A motor with 6,400 steps a turn and up to 360 rpm drives this screw through a 2.4 to 1 belt, and the screw must feed a syringe pump's pusher at 134 mm/min or more, in steps of 0.1 µm or finer, with 195 N of thrust and no running back when power fails. Its nut is a half nut, cut to match, which a spring presses in sideways with 10.7 N and which must neither jump out nor need help to re-engage, and the pusher leaves an 11 mm hole for the screw. From the thrust bearing's face, two 8 mm bearings with shims fill 11 mm one way, followed by an 8.5 mm wide pulley of 8 mm bore and a cover at 26 mm; the other way the nut works between 4 and 155 mm, and a 6 mm bush lies from 163 to 171 mm, closed behind; the screw lies open to 70% ethanol at 4 to 40 °C, and 1,000 are needed a year.

Feed and step size fix the lead. At 24 turns an inch it is 1.058 mm: 150 rpm gives 159 mm/min, and 1.058 / 2.4 / 6,400 is 0.069 µm. On a 3/8 inch screw the thread's slope is 0.039, well below friction, so it locks itself.

An ordinary 60° thread would push the half nut out with 195 × tan 21.5° = 77 N, against 10.7 N of spring and 29 N of friction. I cut a buttress 0.9 mm deep. Its thrust flank leans 5°, less than the 8.5° friction angle, and a 45° ramp behind each crest leads the nut in.

The screw is turned from stainless 303, which cuts freely and stands wiping. A shoulder passes thrust to the bearing. The 7.98 mm journal has a milled flat for the pulley's set screw, and an M6 end takes one nut that clamps pulley and bearings. The 5.92 mm tail stops 1 mm short of the bush's closed end, so it can expand freely.

CAD program (build123d, mm):

```python
"""Lead screw."""

from math import ceil, radians, tan
from build123d import *

CASE_L = 226
CHAMFER = 0.5
SLIP = 0.02
BUSH_PLAY = 0.08
DRIVE_T = 28
VEE_T = 38
DRIVE_Y, VEE_Y = DRIVE_T - CASE_L / 2, CASE_L / 2 - VEE_T  # inner faces of the two blocks that hold the bearings and the tail's bush, from the middle of the pump's case
SCREW_D, LEAD = 9.525, 25.4 / 24  # 3/8 inch, 24 turns an inch
THREAD_DEPTH, THREAD_ROOT, FLANK, LAND = 0.9, 0.45, 5, 0.05
STEEP = THREAD_ROOT / 2 + THREAD_DEPTH * tan(radians(FLANK))  # from the groove's middle to the crest on its steep side
RAMP = LEAD - LAND - STEEP  # and on the other
RAMP_DEPTH = (RAMP - STEEP) / (1 - tan(radians(FLANK)))
BEARING_ID = 8
RIM_T = 1.1
JOURNAL_D = BEARING_ID - SLIP
SHOULDER_Y, RUN_OUT, THREAD_CHAMFER = DRIVE_Y + RIM_T, 2, 1
JOURNAL_L, FLAT_L, FLAT_DEPTH = 17.5, 4.5, 0.5
END_D = 6
END_L = 6.5
END_RELIEF_D = 4.4
TAIL_D = 6
TAIL_L = 8
TAIL_SUNK = 4
THREAD_L = VEE_Y + TAIL_SUNK - 1 - SHOULDER_Y
THREAD_TURNS = ceil((THREAD_L - RUN_OUT) / LEAD)
RELIEF_W = 2


def outline(corners):
    """An upright face through corners (x, z) or (x, z, radius)."""
    with BuildSketch(Plane.XZ) as face:
        with BuildLine():
            Polyline(*[c[:2] for c in corners], close=True)
        make_face()
        for x, z, r in (c for c in corners if len(c) == 3):
            fillet(face.vertices().sort_by_distance((x, z, 0))[0], r)
    return face.sketch


def turned(corners):
    """A solid of revolution about z through corners (radius, z)."""
    with BuildPart() as part:
        revolve(outline(corners), Axis.Z)
    return part.part


def thread_groove(root_d, way):
    """One turn of the thread's groove; it opens outward from its root, or inward if the way is -1."""
    root, past, lean = root_d / 2, LAND / 2, tan(radians(FLANK))
    section = [(0, -THREAD_ROOT / 2), (THREAD_DEPTH + past, -STEEP - past * lean), (THREAD_DEPTH + past, RAMP + past), (THREAD_DEPTH - RAMP_DEPTH, RAMP - RAMP_DEPTH), (0, THREAD_ROOT / 2)]
    with BuildPart() as groove:
        with BuildLine() as path:
            Helix(LEAD, LEAD, root)
        sweep(outline([(root + way * r, way * z) for r, z in section]), path.line, is_frenet=True)
    return groove.part


r, journal, tail, end = SCREW_D / 2, JOURNAL_D / 2, (TAIL_D - BUSH_PLAY) / 2, THREAD_L + TAIL_L
stud, relief, start = END_D / 2, END_RELIEF_D / 2, -JOURNAL_L - END_L
with BuildPart() as screw:
    add(turned([(0, start), (relief, start), (stud, start + stud - relief), (stud, -JOURNAL_L - RELIEF_W), (relief, -JOURNAL_L - RELIEF_W), (relief, -JOURNAL_L),
                (journal - CHAMFER, -JOURNAL_L), (journal, CHAMFER - JOURNAL_L), (journal, 0), (r, 0), (r, THREAD_L - THREAD_CHAMFER),
                (r - THREAD_CHAMFER, THREAD_L), (tail, THREAD_L), (tail, end - CHAMFER), (tail - CHAMFER, end), (0, end)]))
    with Locations(*[(0, 0, RUN_OUT + n * LEAD) for n in range(THREAD_TURNS)]):
        add(thread_groove(SCREW_D - 2 * THREAD_DEPTH, 1), mode=Mode.SUBTRACT)
    with Locations((0, BEARING_ID / 2 - FLAT_DEPTH, -JOURNAL_L)):
        Box(BEARING_ID, BEARING_ID, FLAT_L, align=(Align.CENTER, Align.MIN, Align.MIN), mode=Mode.SUBTRACT)

result = screw.part
```
